At the back of our delivery robot, a charging post's spring fingers reach in through the cover and press on two contacts with about 10 N each. We need the insulating housing that guides them and holds the contacts. Zero is the centre of the cover's opening, on the cover's inner face.

- Opening: 106 × 50 mm, corners 6.
- Cover screws: four M3 on 65 × 83 mm (high).
- Floor plate: top 48 below, with two M4 screws from underneath, 40 apart, 15 in from the cover.
- Contacts: plates 28 × 18 mm, backs 37 in, centres 21 left and right and 10 below, each on an M4 stud.
- Infrared receiver: 12 mm barrel, 9 above centre, in the same back wall.

Room inside ends 60 mm in, and sooner at the sides. There a steel caster bracket stands from 32 out and 43 in. Its top sheet, 0 to 3 below centre, slants forward from 41 out and 43 in to 62 out and 33 in. There is no money for a mould at 200 a year.

The housing must insulate, taper and take screws from two directions, and 200 a year won't pay for a mould. Printed PA12 powder gives all of that in one piece.

The inside narrows from 106 × 50 mm at the cover to 84 × 46 mm at the back, so a post that arrives off centre is guided in. The walls are 3 mm. Outside, the back corners pass the caster brackets by 0.8 mm, so the housing can't grow there. The back wall has two 4.5 mm holes for the contact studs and a 12.4 mm hole for the receiver, and a low divider 4 mm thick stands between the contacts.

Above and below the mouth an 8 mm thick flange, 79 × 96 mm overall, reaches the cover's screws. Below it, a foot 52 mm wide stands on the floor plate, so docking forces go into the chassis as well as the thin cover.

Printed threads wear, so all six screws go into heat-set metal inserts. The cover's four holes are right for M3 at 4 mm. The foot's two are 5.6 mm for a common M4 insert. The M3 holes' allowance of 1 mm over the thread would give 5 mm here, which is 0.6 mm too small. Beside each hole, 3.2 mm of plastic is left to the foot's end.

CAD program (build123d, mm):

```python
"""Charge pocket."""

from build123d import *

SKIRT_Z = 52
STEEL_T = 3
CLEAR = {3: 3.4, 4: 4.5, 5: 5.5, 6: 6.6}
POCKET_Z, POCKET_MOUTH, POCKET_BACK, POCKET_DEPTH, POCKET_SCREWS = 103, (106, 50, 6), (84, 46, 5), 37, (65, 83)
POCKET_WALL, POCKET_FOOT_X, POCKET_FOOT_IN, EYE_D, EYE_UP = 3, 20, 15, 12, 9
CONTACT_X = 21
CONTACT_DOWN = 10
BASE_TOP = SKIRT_Z + STEEL_T

floor, grow = BASE_TOP - POCKET_Z, 2 * POCKET_WALL
with BuildPart() as pocket:
    for depth, (w, h, r) in ((0, POCKET_MOUTH), (POCKET_DEPTH + POCKET_WALL, POCKET_BACK)):
        with BuildSketch(Plane.XY.offset(-depth)):
            RectangleRounded(w + grow, h + grow, r + POCKET_WALL)
    loft()
    with BuildSketch():
        RectangleRounded(POCKET_SCREWS[0] + 14, -2 * floor, 3)
    extrude(amount=-8)
    with Locations((0, floor, 0)):  # foot
        Box(2 * POCKET_FOOT_X + 12, 12, POCKET_FOOT_IN + 7, align=(Align.CENTER, Align.MIN, Align.MAX))
    for depth, size in ((0, POCKET_MOUTH), (POCKET_DEPTH, POCKET_BACK)):
        with BuildSketch(Plane.XY.offset(-depth)):
            RectangleRounded(*size)
    loft(mode=Mode.SUBTRACT)
    with Locations((0, -POCKET_MOUTH[1] / 2 - 1, -POCKET_DEPTH)):  # divider between the contacts
        Box(4, 23, 26, align=(Align.CENTER, Align.MIN, Align.MIN))
    with Locations((0, EYE_UP)):
        Hole((EYE_D + 0.4) / 2)
    with Locations((0, -CONTACT_DOWN)), GridLocations(2 * CONTACT_X, 0, 2, 1):
        Hole(CLEAR[4] / 2)
    with GridLocations(*POCKET_SCREWS, 2, 2):  # for heat-set inserts
        Hole(4 / 2, 6)
    with Locations(*[Location((x, floor, -POCKET_FOOT_IN), (90, 0, 0)) for x in (-POCKET_FOOT_X, POCKET_FOOT_X)]):
        Hole(5.6 / 2, 9)  # for heat-set inserts M4

result = pocket.part
```
